The stepped screen of a shaking sieve needs an edge piece down each side: something to stiffen the steps, slide on the tray and hold the front down. 40 a year.

Heights are from the tray's floor, lengths from its front edge; the floor is 905 mm long. The screen is 1 mm stainless. Its first step starts 9.6 mm up and reaches its crest at 36 mm; all crests are 27.5 mm high. Between screen and tray wall there is 3 mm.

A fixed clip overhangs this gap. Its underside slopes up to the rear at 20°, from 31 mm high at 124 mm to 42 mm high at 152. The screen slides in from the rear, and screws there push it forward. Shaking at 1.9 g tries to lift the 3.3 kg screen with about 30 N. Wet salt sand.

Only 3 mm is free beside the screen, so this is a flat strip of 1 mm stainless, the same sheet as the steps it is welded to. Laser cutting gives both sides from one drawing.

It runs the full 905 mm and is 30 mm high, just over the crests, so every step is closed and backed at its end. The straight lower edge slides on the tray. At the front the top edge slopes down to 9 mm and stays just below the first step, where litter arrives.

To hold the front without a screw in the sand, I raise a wedge on the top edge. It starts at 120 mm and slopes up at 20° for 30 mm, to match the clip. When the rear screws push the screen forward, the wedge jams under the clip and takes the 30 N. Loosen them and it slides free.

CAD program (OpenSCAD, mm):

```openscad
// Screen side.

$fn = 96;

TRAY_L = 905;
SCREEN_T = 1;
STRIP_H = 30;
WEDGE_S = 120;
WEDGE_L = 30;
WEDGE_ANGLE = 20;

wedge = [WEDGE_S, STRIP_H] + WEDGE_L * [cos(WEDGE_ANGLE), sin(WEDGE_ANGLE)];

linear_extrude(height = SCREEN_T)
    polygon([
        [0, 0],
        [TRAY_L, 0],
        [TRAY_L, STRIP_H],
        [wedge[0], STRIP_H],
        wedge,
        [WEDGE_S, STRIP_H],
        [44, STRIP_H],
        [0, 9]
    ]);
```
